Design the upper cross-piece of a lift mast on a driverless stacker.

- It keeps two upright channels parallel at their upper ends and carries a shelf with the truck's sensor portal.
- Channels: outer faces 330 mm each side of the centre line, front flanges 45 mm wide, tops 1,533 mm above the floor. The piece lies on their front faces.
- Shelf: 660 mm wide, 12 thick, top at 1,483 mm, reaching forward.
- An electrical panel below ends at 1,388 mm.
- The carriage's side plates pass 15.5 mm behind the flanges' front plane. An M12 x 1 switch must sense the left one, 235 mm left of centre and 1,455 mm up.
- Load: a 200 N push on the sensor head, up to 590 mm above the shelf.
- Indoor use; 150 a year.

Two channels, a shelf and a switch all meet in one plane, so a flat plate does the job: S355, 12 mm, laser-cut, then welded to channels and shelf.

It is 660 mm wide, flush with the channels' outer faces, so each flange backs it over its full 45 mm. It runs from 1,390 to 1,533 mm: 2 mm above the electrical panel, and level with the channels' tops so that a cap can lie across.

The push gives 200 N x 0.59 m = 118 N m, which twists the plate. Half goes to each channel: 59 N m on a section of 143 x 12 gives 8.6 MPa. The plate stays wholly in front of the flanges, so the carriage passes 15.5 mm behind it. A 12 mm hole, drilled and tapped in a jig, takes the switch. The edges are broken, because hands reach here during service.

The part in OpenSCAD (millimetres):

```openscad
// Top tie, drawn lying flat: x = 0 is the centre line, y is the height above the floor, and z runs forward from the flanges' front faces.

$fn = 96;

MAST_HALF = 330;
MAST_TOP = 1533;
TIE_T = 12;
TOP_TIE_Z = 1390;
HIGH_SWITCH = [-235, 1455];


module span(x0, x1, y0, y1) {
    translate([x0, y0])
        square([x1 - x0, y1 - y0]);
}


module holes(d, points) {
    for (p = points)
        translate(p)
            circle(d = d);
}


module top_tie() {
    linear_extrude(TIE_T)
        difference() {
            span(-MAST_HALF, MAST_HALF, TOP_TIE_Z, MAST_TOP);
            holes(12, [HIGH_SWITCH]);
        }
}


top_tie();
```
